We need 50 plates a year to carry a robot arm on a cart of slotted rails. Coordinates run from the cart's centre, x along the rails. Two 30 mm wide rails lie under the plate at y = 0 and y = 360 and take M6 slot nuts. The arm's axis stands at (−336, 8), turned by 45°. Its hollow foot is 12 mm thick at four M8 × 25 screws, at (−267, 49), (−376, −60), (−367, 130) and (−458, 40). A camera post with an M8 stud and a 46 mm foot stands at (−265, 345). On the same rails a bar occupies x −500 to −470, up to y = 15, and a stop box reaches x = −683. The arm weighs 21 kg loaded and can tilt or twist the plate with 110 Nm when its brake catches.

The plate must be stiff, and the arm's screws need thread in it. It is 15 mm 6061-T6 with a laser-cut outline. The holes are less than half as wide as the plate is thick, too narrow for a clean laser cut, so they are drilled, and those for M8 are then tapped. The M8 × 25 screws pass the 12 mm foot and find 13 mm of thread. If a 240 mm wide strip takes the whole 110 Nm, the stress is 6 × 110,000 / (240 × 15²) = 12 MPa, so strength is no concern.

The outline is an L, 453 × 485 mm. The missing corner clears the bar by 5 mm in x and 10 mm in y, while the front limb still reaches under the arm's foremost screw at y = −60.

Four 6.6 mm holes take the M6 screws, two over each rail. Those at (−400, 0) and (−300, 0) lie under the hollow foot, so the plate is screwed down before the arm goes on. A fifth M8 thread takes the camera post. Twelve more 6.6 mm holes at 50 mm pitch fill the free area beside the arm.

The part in build123d (millimetres):

```python
"""Near arm plate."""

import math
from build123d import *

BASE_BOLTS = [(20, 77), (20, -77), (-108, 64), (-108, -64)]
PROFILE = 30
CART_W = 750
CART_TOP = 665
PLATE_T = 15
TABLE_TURN = 45
TABLE = Pos(350, -10, 0) * Rot(0, 0, TABLE_TURN)
ARM_ALONG, ARM_BEHIND = {"near": -472, "far": 528}, 498
MOUNT = {arm: TABLE * Pos(u, ARM_BEHIND, CART_TOP + PLATE_T) * Rot(0, 0, -90) for arm, u in ARM_ALONG.items()}
POST_Y = (CART_W - PROFILE) / 2
NEAR_PLATE = [(-678, 25), (-465, 25), (-465, -110), (-225, -110), (-225, 375), (-678, 375)]
NEAR_PLATE_SCREWS = [(-400, 0), (-300, 0), (-640, POST_Y), (-330, POST_Y)]
NEAR_PLATE_GRID = [(x, y) for x in (-655, -605, -555) for y in (120, 170, 220, 270)]
CAMERA_POST_AT = (-265, 345)


def spot(place, *point):
    return tuple((place * Pos(*point)).position)


def rod(start, along, r, length):
    return Solid.make_cylinder(r, length, Plane(start, z_dir=along))


def chamfered(corners):
    """An outline in which each corner with a third number is broken by that much."""
    out = []
    for before, corner, after in zip([corners[-1], *corners], corners, [*corners[1:], corners[0]]):
        for other in (before, after) if len(corner) == 3 else (None,):
            share = corner[2] / math.dist(corner[:2], other[:2]) if other else 0
            out.append(tuple(c + (o - c) * share for c, o in zip(corner[:2], other or corner)))
    return out


def shape(corners, plane=Plane.XY, radius=0):
    with BuildSketch(plane) as sketch:
        points = chamfered(corners)
        clockwise = sum(a[0] * b[1] - a[1] * b[0] for a, b in zip(points, points[1:] + points[:1])) < 0
        Polygon(*(points[::-1] if clockwise else points), align=None)
        if radius:
            fillet(sketch.vertices(), radius)
    return sketch.sketch


DOWN = (0, 0, -1)
PITCH = {2: 0.4, 2.5: 0.45, 3: 0.5, 4: 0.7, 5: 0.8, 6: 1, 8: 1.25}
CLEAR = {2: 2.4, 2.5: 2.9, 3: 3.4, 4: 4.5, 5: 5.5, 6: 6.6, 8: 9}


def hole(at, along, d, depth, **more):
    return dict(at=tuple(at), along=tuple(along), d=d, depth=depth, **more)


def tapped(at, along, size, thread, depth=None, pitch=None):
    fine, pitch = {"pitch": pitch} if pitch else {}, pitch or PITCH[size]
    return hole(at, along, round(size - pitch + 0.001, 2 if size < 3 else 1), depth or thread + 3 * pitch, tap=size, tap_depth=thread, **fine)


def drills(holes):
    """What the holes take away; threads at their major diameter."""
    return [rod(h["at"], h["along"], h[d] / 2, h[depth]) for h in holes for d, depth in (("d", "depth"), ("tap", "tap_depth")) if d in h]


def near_plate_holes():
    return ([hole((*at, PLATE_T), DOWN, CLEAR[6], PLATE_T) for at in NEAR_PLATE_SCREWS + NEAR_PLATE_GRID]
            + [tapped((*at[:2], PLATE_T), DOWN, 8, PLATE_T + 3) for at in [CAMERA_POST_AT] + [spot(MOUNT["near"], *at, 0) for at in BASE_BOLTS]])


corners = NEAR_PLATE
thickness = PLATE_T
holes = near_plate_holes()
radius = 5

with BuildPart() as piece:
    extrude(shape(corners, radius=radius), amount=thickness)
    add(drills(holes), mode=Mode.SUBTRACT)

result = piece.part
```
